A pull of 100 N on either of two motor leads must end in the metal cover, before it reaches the wires. Design the lower half of the grip.

The datum is the cover's flat pad, at the middle of the clamp. The leads lie side by side along y, 7.2 mm across at x = 4.6 and 6.4 mm at x = -4.6, with their middles 5.4 mm above the pad. From above, a metal jaw 2 mm wide, at y = 0, presses each sheath down by 0.6 mm. The pad has two blind holes, 3.4 mm across and 3 deep, at x = ±6, y = 0.

There is room for 19 mm across the leads, and from y = -4 to 3.5 along them. The sheaths are soft, and the wires inside must not be cut. The space is dry and may reach 100 °C. We need 20,000 a year.

Friction alone on a smooth saddle would let the sheath slip, so the lead is bent slightly over three lines: two ribs below and the jaw above.

The clamp is a block of 18 x 6 x 4 mm with a hollow for each lead. At each end a rib 1.5 mm long stands 0.6 mm into the sheath. Between the ribs the hollow lies 0.2 mm clear of it. The ribs are 3 mm apart, so the 2 mm jaw presses over the gap with 0.5 mm to spare each side. The ribs follow the leads' own radius and so press without cutting.

Two pegs, 3.2 mm across and 2.5 long, pass the pull on to the pad. With both leads pulled, each peg carries 100 N, or 100 / 8 mm² = 12 MPa in shear. Glass-filled PA6 bears that warm, and it moulds in a plain two-part die. Nothing else fastens the clamp, as the jaw holds it down.

The model, in FreeCAD:

```python
"""Cord clamp. A saddle for both leads, with a rib at each end; the metal jaw above presses the leads down over the gap between the ribs."""

import math

import FreeCAD as App
import Part
from FreeCAD import Vector

FLANGE_T = 8
HOUSING_L = 125
SHIELD_T = 8
HOUSING_Z = FLANGE_T
SHIELD_Z = HOUSING_Z + HOUSING_L
COVER_Z = SHIELD_Z + SHIELD_T
PAD_Y = 39
CAP_Z = COVER_Z + 27
SADDLE_Y, SADDLE_SIZE, SADDLE_RIB_W, SADDLE_PLAY = 5, (18, 6, 4), 1.5, 0.2  # the clamp's place along the motor, its size, the length of a rib, and the room under a sheath
SADDLE_PEG_X = 6
SADDLE_PEG_D = 3.2
SADDLE_PEG_L = 2.5
BITE = 0.6
LEAD_X, LEAD_Y = 4.6, 44.4
POWER_D = 7.2
SIGNAL_D = 6.4


def lean(depth, angle):
    return depth * math.tan(math.radians(angle))


LEADS = ((LEAD_X, POWER_D), (-LEAD_X, SIGNAL_D))
SADDLE_HOLES = [(side * SADDLE_PEG_X, CAP_Z - COVER_Z - SADDLE_Y) for side in (-1, 1)]  # x, and the place along the motor, which the clamp's shape doesn't need


def lead_ways(height, reach):
    """Both leads' ways, with their middles at that height, reaching that far each way along y."""
    return [
        Part.makeCylinder(d / 2, 2 * reach, Vector(x, -reach, height), Vector(0, 1, 0))
        for x, d in LEADS
    ]


def rounded_rectangle(wide, long, radius, z):
    """A centred rectangle with round corners, as a wire at height z."""
    x, y = wide / 2 - radius, long / 2 - radius
    corners = [(x, y), (-x, y), (-x, -y), (x, -y)]
    arcs = [
        Part.makeCircle(radius, Vector(cx, cy, z), Vector(0, 0, 1), 90 * i, 90 * (i + 1))
        for i, (cx, cy) in enumerate(corners)
    ]
    edges = []
    for i, arc in enumerate(arcs):
        following = arcs[(i + 1) % 4]
        edges += [arc, Part.makeLine(arc.Vertexes[-1].Point, following.Vertexes[0].Point)]
    return Part.Wire(edges)


wide, long, high = SADDLE_SIZE
inset = lean(high, 1)
clamp = Part.makeLoft(
    [
        rounded_rectangle(wide, long, 0.5, 0),
        rounded_rectangle(wide - 2 * inset, long - 2 * inset, 0.5 - inset, high),
    ],
    True,
    True,
)
for way in lead_ways(LEAD_Y - PAD_Y + BITE, long):
    clamp = clamp.cut(way)
for way in lead_ways(LEAD_Y - PAD_Y - SADDLE_PLAY, long / 2 - SADDLE_RIB_W):
    clamp = clamp.cut(way)
pegs = [
    Part.makeCone(SADDLE_PEG_D / 2, SADDLE_PEG_D / 2 - lean(SADDLE_PEG_L, 1), SADDLE_PEG_L, Vector(x, 0, 0), Vector(0, 0, -1))
    for x, _ in SADDLE_HOLES
]
clamp = clamp.multiFuse(pegs).removeSplitter()
peg_ends = [e for e in clamp.Edges if e.CenterOfMass.z < -SADDLE_PEG_L + 0.01]
clamp = clamp.makeChamfer(0.4, peg_ends)

result = clamp
Part.show(result)
```
